This part grips the upper blade of an NH00 fuse and passes 160 A into the copper bar behind it. A fitter pushes the fuse straight in from the front and pulls it out the same way.

Datum: the bar's front face, and the centre of the fuse's length.

- Bar: 20 mm wide, from 30.25 mm above centre upward. Everything below 28.25 mm must stay free for the fuse's end plate.
- Blade: 6 mm thick, 15 mm wide; its inner edge stops 15 mm in front of the bar.
- Two steel rings of 1.6 mm wire, 31.5 and 35 mm above centre, squeeze the part onto the blade with about 16 N each. They pass through the part about 11 mm in front of the bar, behind the blade, and their ends press on it from outside about 29 mm in front of the bar.

The grip must last when the joint runs hot, and at rest the opening should be 3 to 5 mm. Quantity: 80,000 a year.

The part is a conductor and a spring at once, and it works hot. CuCr1Zr keeps its hardness there better than plain copper. It is stamped from 1.5 mm strip, laser-welded to the bar, since a narrow weld leaves the jaws hard, and then silver-plated.

Two jaws rise from one base and lean in by 2°, to about 4.9 mm apart. A 6 mm blade therefore spreads each by about 0.5 mm. Lips flared 15° open the mouth to 7.3 mm, so the blade finds its way in.

The base is 17.75 mm long, 15.75 mm of it on the bar. Toward the front the jaws narrow to 8.75 mm. Slots of 4 x 2 mm let the 1.6 mm rings through behind the blade and keep them in place; the rings' ends press on the lips from outside.

The current crosses the jaws beside these slots. The least section there is about 31 mm² for both, so 160 / 31 = 5.2 A/mm², over a few millimetres only. The blade touches the jaws near the lips, so the current also crosses their narrow part: 2 x 8.75 x 1.5 = 26 mm², so 6.1 A/mm², over about 7 mm.

The model, in FreeCAD:

```python
"""Fuse clip."""

import FreeCAD as App
import Part
from FreeCAD import Vector
from math import cos, radians, sin, tan

TAIL_END = 30.25
CLIP_Y, CLIP_T, CLIP_R, CLIP_BASE = 28.25, 1.5, 1.5, 3.5
CLIP_YS = {"upper": (CLIP_Y, 46), "lower": (TAIL_END + 0.25, 52)}
JAW, JAW_LEAN, LIP, LIP_FLARE = 25, 2, 4.5, 17
JAW_END, JAW_SLOPE, JAW_ROUND = 37, (7, 18), 2  # the upper jaws narrow to this height, between these distances from their base
RING_SLOT_L = 4
RING_SLOT_W = 2
RING_YS, RING_SLOT_AT = {"upper": (31.5, 35), "lower": (42.5, 46)}, {"upper": 10, "lower": 7.8}


def polar(r, angle):
    return Vector(r * cos(radians(angle)), 0, r * sin(radians(angle)))


def side(d):
    """One side of the bent strip, d to the left of its centre line."""
    a = [heel_centre + polar(bend - d, t) for t in (-90, lean / 2 - 90, lean - 90)]
    b = [knee_centre + polar(bend + d, t) for t in (lean + 90, (lean + flare) / 2 + 90, flare + 90)]
    start, stop = Vector(0, 0, CLIP_T / 2 + d), tip + polar(d, flare + 90)
    curves = [
        Part.LineSegment(start, a[0]),
        Part.Arc(*a),
        Part.LineSegment(a[2], b[0]),
        Part.Arc(*b),
        Part.LineSegment(b[2], stop),
    ]
    return start, stop, [c.toShape() for c in curves]


def slot(x, y):
    """Upright ring slot, centred on x, y."""
    r, h = RING_SLOT_W / 2, (RING_SLOT_L - RING_SLOT_W) / 2
    curves = [
        Part.LineSegment(Vector(x + r, y - h, 0), Vector(x + r, y + h, 0)),
        Part.Arc(Vector(x + r, y + h, 0), Vector(x, y + h + r, 0), Vector(x - r, y + h, 0)),
        Part.LineSegment(Vector(x - r, y + h, 0), Vector(x - r, y - h, 0)),
        Part.Arc(Vector(x - r, y - h, 0), Vector(x, y - h - r, 0), Vector(x + r, y - h, 0)),
    ]
    return Part.Face(Part.Wire([c.toShape() for c in curves]))


def cutter(face):
    """Prism through the jaw, to both sides of its middle."""
    return face.translated(Vector(0, 0, -2 * CLIP_T)).extrude(Vector(0, 0, 4 * CLIP_T))


end = "upper"

bend, (inner, outer) = CLIP_R + CLIP_T / 2, CLIP_YS[end]
lean, flare = 90 + JAW_LEAN, 90 + JAW_LEAN - LIP_FLARE
heel = Vector(CLIP_BASE / 2 + bend * tan(radians(45 + JAW_LEAN / 2)), 0, CLIP_T / 2)
up = polar(1, lean)
knee = heel + up * JAW
tip = knee + polar(LIP, flare)
heel_centre = Vector(CLIP_BASE / 2, 0, CLIP_T / 2 + bend)
knee_centre = knee - up * (bend * tan(radians(LIP_FLARE / 2))) + polar(bend, lean - 90)

# bent strip
start_l, stop_l, left = side(CLIP_T / 2)
start_r, stop_r, right = side(-CLIP_T / 2)
outline = left + [Part.makeLine(stop_l, stop_r)] + right[::-1] + [Part.makeLine(start_r, start_l)]
profile = Part.Face(Part.Wire(outline))
clip = profile.translated(Vector(0, inner, 0)).extrude(Vector(0, outer - inner, 0))

# cuts, drawn flat with x along the clip and y up the jaw
jaw = App.Placement(heel, App.Rotation(Vector(0, 1, 0), up, Vector(up.z, 0, -up.x)))
cuts = [cutter(slot(y, RING_SLOT_AT[end])) for y in RING_YS[end]]
if end == "upper":
    points = [(outer, JAW_SLOPE[0]), (outer + 1, 2 * JAW), (JAW_END, 2 * JAW), (JAW_END, JAW_SLOPE[1])]
    slope = cutter(Part.Face(Part.makePolygon([Vector(x, y, 0) for x, y in points + points[:1]])))
    corner = Vector(JAW_END, JAW_SLOPE[1], 0)
    cuts.append(slope.makeFillet(JAW_ROUND, [e for e in slope.Edges if (e.CenterOfMass - corner).Length < 1e-4]))
for c in cuts:
    clip = clip.cut(c.transformed(jaw.toMatrix()))

result = clip.fuse(clip.mirror(Vector(0, 0, 0), Vector(1, 0, 0))).removeSplitter()
Part.show(result)
```
